- Holds a plug-in tail panel on an aircraft. It clicks in by itself and is released by pinching from above and below, without tools.
- Datum: centre of the catch's seat on the fuselage fitting; z points out toward the tail.
- Fixing: one 2.2 mm tapping screw at the centre. Height free for the catch there: ±10.4 mm.
- The tail's rib comes on along z. Its opening is 10.6 mm wide and 20.9 mm high, and runs from z = 8.2 to 9.7.
- Behind the opening, the rib's inner faces lie about 10.8 mm above and below the centre. They end in a rim at z = 16.1.
- Round cheeks, 11 mm apart at the rim, guard the finger grips as far as z = 26.1.
- Pull on the panel: up to 20 N when the parachute opens.
- Outdoors, rigged most working days.
- 4,000 a year.

Repeated bending decides the material. Acetal springs back and slides well, and injection moulding forms foot, arms and hooks together.

Two arms, one above and one below, balance each other and suit a pinch. Each is 10 mm wide and 1.3 mm thick, with its outer face 10.3 mm from the centre. The hooks stand out another 1.4 mm and start at z = 16.25, so they drop behind the rim with 0.15 mm of play and overlap it by about 0.9 mm.

To pass the opening, each hook moves in by 11.7 − 10.45 = 1.25 mm. Over 14 mm of free arm the strain is 1.5 × 1.3 × 1.25 / 14² = 1.2%, which acetal takes many times. Small bevels where the arms meet the 1.6 mm foot ease the stress there.

The hooks taper toward their tips, so pushing the tail on closes them. They run on to z = 26.25 as finger grips, level with the cheeks.

Coming off, the tail catches a second time, as the rib's opening still has sharp edges. Once past the rim, the square backs of the hooks ride on the rib's inner faces, and after 16.25 − 9.7 = 6.55 mm they meet the edges of the opening, which stand about 0.3 mm further in. By then only 3.6 mm of each grip is left beyond the rim to pinch. The rib's designer is therefore asked for a bevel at 45° along the opening's upper and lower edges, on the side toward the tail. It starts flush with the inner faces, which makes it about 0.3 mm deep, and pulling the tail off then closes the hooks there. On the hooks themselves, such a bevel would take a third of their 0.9 mm hold on the rim, so their backs stay square.

The part in CadQuery (millimetres):

```python
"""Tail catch. A foot on z = 0 with two spring arms along z, whose buttons hook over the rib's rim and are pinched to free it."""

import math

import cadquery as cq

LEAST_DRAFT = 0.6
TAPPING_HOLE = 2.5
WELL_DEPTH = 4.1
CATCH_W, CATCH_T, CATCH_FOOT, CATCH_BARB, CATCH_BUTTON = 10, 1.3, 1.6, 1.4, 10
TAIL_RIB_Y = 12
TAIL_CATCH_Z = 10.3

reach, barb = TAIL_CATCH_Z, WELL_DEPTH + TAIL_RIB_Y + 0.15
inner = reach - CATCH_T
arm = [(reach, 0), (reach, barb), (reach + CATCH_BARB, barb), (reach + CATCH_BARB, barb + CATCH_BUTTON / 2), (reach - 0.3, barb + CATCH_BUTTON),
       (inner, barb + CATCH_BUTTON), (inner, CATCH_FOOT + 0.8), (inner - 0.8, CATCH_FOOT)]

# The draft narrows the profile from the middle to both sides, with sharp corners
middle = cq.Workplane("YZ").polyline([*arm, *((-y, z) for y, z in arm[::-1])]).close().val()
draft = CATCH_W / 2 * math.tan(math.radians(LEAST_DRAFT))
side = middle.offset2D(-draft, "intersection")[0].translate(cq.Vector(CATCH_W / 2, 0, 0))

catch = (
    cq.Workplane(obj=cq.Solid.makeLoft([middle, side]))
    .mirror("YZ", union=True)
    .cut(cq.Workplane("XY").circle(TAPPING_HOLE / 2).extrude(2 * CATCH_FOOT))
)

result = catch
```
